Two folding propeller blades on a spray drone turn on shoulder bolts, and the upper end of each bolt needs holding so that it doesn't lean outward. Measured from the rotor's axis, the bolts stand 34 mm to either side, with 8 mm shoulders and 13 mm heads. Between the blade roots a hub block, 36 x 34 mm, ends 1.7 mm above them, and four M4 screws go down through it at 9.5 mm each way. A washer and two disc springs, 16 mm across, fill the 1.7 mm over each root, and the springs press up against this part. Exactly 3 mm is left between the block's top and the bolts' heads. Each blade pulls outward with about 2.7 kN at top speed, shared between this part and the hub below. It works outdoors in spray. Output is 8,000 a year.

The bolt heads leave 3 mm, so this is a flat plate of that thickness in 6061-T6. At 8,000 a year a compound die pays: it pierces and blanks in one stroke, which keeps the holes true to each other and to the outline.

The plate is 90 mm long, 36 mm wide over the block and tapers to the ends. At a pivot it is still about 26 mm wide. If it took the whole 2.7 kN, the metal beside the 8.2 mm hole would see 2,700 / (3 x 17.7) = 51 MPa.

The die sets limits too. The smallest holes, 4.5 mm for the screws, are one and a half times the thickness, so their punches last. Nearly 7 mm remains between each pivot hole and the plate's end, more than twice the thickness, so the edge doesn't bulge. A third 8.2 mm hole lies in the centre.

The model, in OpenSCAD:

```openscad
// Hub plate.

$fn = 96;

HUB_PLATE_T = 3;
HUB_BLOCK = [36, 34];
HUB_SCREWS = [for (x = [-9.5, 9.5], y = [-9.5, 9.5]) [x, y]];
PIVOT_X = 34;
PIVOT_D = 8;

// Corners of one quarter: x, y, radius
END_CORNER = [PIVOT_X + 11, 9.5, 9];
SIDE_CORNER = [HUB_BLOCK[0] / 2, HUB_BLOCK[1] / 2 + 1, 10];
PIVOT_HOLES = [[-PIVOT_X, 0], [PIVOT_X, 0]];

eps = 0.01;

module hub_outline() {
    // Angle of the sloping edge to the x axis
    slope = atan2(SIDE_CORNER[1] - END_CORNER[1], END_CORNER[0] - SIDE_CORNER[0]);
    end_r = END_CORNER[2];
    side_r = SIDE_CORNER[2];

    hull()
        for (sx = [-1, 1], sy = [-1, 1]) {
            translate([sx * (END_CORNER[0] - end_r),
                       sy * (END_CORNER[1] - end_r * tan((90 - slope) / 2))])
                circle(r = end_r);
            translate([sx * (SIDE_CORNER[0] - side_r * tan(slope / 2)),
                       sy * (SIDE_CORNER[1] - side_r)])
                circle(r = side_r);
        }
}

module hole(d, xy = [0, 0]) {
    translate([xy[0], xy[1], -eps])
        cylinder(d = d, h = HUB_PLATE_T + 2 * eps);
}

difference() {
    linear_extrude(HUB_PLATE_T)
        hub_outline();

    for (xy = HUB_SCREWS)
        hole(4.5, xy);

    for (xy = concat([[0, 0]], PIVOT_HOLES))
        hole(PIVOT_D + 0.2, xy);
}
```
